Two steel levers swing up through slots in the floor of a battery bay. Below is a mowing deck that throws up dust and clippings. This part keeps them out while the levers move.

From the midpoint between the slots, on the floor's top:
- The slots are 16 mm wide and 150 mm long, centred 19.5 mm to each side.
- The levers are 10 mm thick, on the slots' centre lines. They pivot 112.5 mm below the floor's top and lean up to 21.4 degrees each way, slowly. Near the floor they are about 43 mm wide.
- Batteries stand 65 mm to each side.
- The part must not load the levers noticeably. It sees damp, dust and -10 to 50 °C.
- It has to go on after the levers are in place, from above.
- 40 a year.

The levers move slowly and only dust has to be stopped, so a soft pad with two slits is enough, if they close beside the levers. Closed-cell EPDM foam doesn't soak up water and stays soft in the cold. It is cut flat from 6 mm sheet and slips down over the levers' upper ends.

Each slit is a plain knife cut, with no foam taken out. A 10 mm lever pushes the foam back 5 mm on each face. At the pad's top the levers reach about 70 mm from the middle. The slits are 150 mm long, so the levers don't tear their ends.

A lever fills only about 45 mm of its slit. A slit 4.5 mm wide would still touch the lever's faces, but the other 105 mm or so would stand open to the dust. A knife cut closes again ahead of the lever and behind it, but for a short wedge at each edge. The program draws the cuts 0.1 mm wide, only so that they show.

The pad measures 90 × 190 mm. That laps the slots by 20 mm at the ends and 17.5 mm at the sides, enough to glue it to the floor, and leaves 20 mm to each battery. Rounded corners are less likely to peel.

CAD program (FreeCAD, mm):

```python
"""Lever wiper."""

import FreeCAD as App
import Part
from FreeCAD import Vector

FORK_GAP = 29
LEVER_T = 10
LEVER_SLOT_L = 150
WIPER_T = 6


def slot(x, length, width, z=0):
    """Face of a slot along y, centred on (x, 0)."""
    r = width / 2
    h = length / 2 - r
    a = Vector(x + r, -h, z)
    b = Vector(x + r, h, z)
    c = Vector(x - r, h, z)
    d = Vector(x - r, -h, z)
    edges = [
        Part.LineSegment(a, b).toShape(),
        Part.Arc(b, Vector(x, h + r, z), c).toShape(),
        Part.LineSegment(c, d).toShape(),
        Part.Arc(d, Vector(x, -h - r, z), a).toShape(),
    ]
    return Part.Face(Part.Wire(edges))


FORK_X = [s * (FORK_GAP + LEVER_T) / 2 for s in (1, -1)]
slot_l = LEVER_SLOT_L
slit_l = LEVER_SLOT_L
slit_w = 0.1  # a plain knife cut, drawn this wide only to show; no foam is taken out

pad_w = 90
pad_l = slot_l + 40
pad = Part.makeBox(pad_w, pad_l, WIPER_T, Vector(-pad_w / 2, -pad_l / 2, 0))
pad = pad.makeFillet(8, [e for e in pad.Edges if e.BoundBox.ZLength > WIPER_T / 2])
for x in FORK_X:
    pad = pad.cut(slot(x, slit_l, slit_w, -1).extrude(Vector(0, 0, WIPER_T + 2)))

result = pad
Part.show(result)
```
